- Seals the joint between a soap bottle's neck and the hand pump that hangs in it.
- Datum: the neck's flat glass rim, a ring from 19 to 25 mm in diameter.
- Above it lies the pump's flat flange, 25 mm in diameter. Screwed home, its underside is 1.1 mm above the datum.
- The pump's barrel passes down through the joint. It is 16.8 mm across just under the flange.
- The screw cap around the joint leaves a bore of 27.6 mm.
- The seal has to stay on the pump when the user lifts it out to refill, and to recover for the next closing.
- It is wet with liquid soap all its life.
- 200,000 a year.

The closed gap is 1.1 mm, so I take 1.5 mm sheet, which is squeezed by 0.4 mm, or about a quarter. Closed-cell PE foam gives way that far under a hand-tightened cap, springs back and doesn't soak up soap.

The outside is 25.4 mm, which covers the whole glass rim and stays clear of the cap's 27.6 mm bore. The hole is 16.3 mm, half a millimetre less than the barrel. The ring therefore grips the pump and comes out with it, without glue.

That leaves a web of 4.55 mm, wide enough to cut cleanly. A steel-rule die cuts hole and outline from strip in one stroke.

The model, in OpenSCAD:

```openscad
// Gasket.

$fn = 96;

GASKET_D = 25.4;
GASKET_HOLE = 16.3;
GASKET_T = 1.5;

module gasket() {
    linear_extrude(height = GASKET_T)
        difference() {
            circle(d = GASKET_D);
            circle(d = GASKET_HOLE);
        }
}

gasket();
```
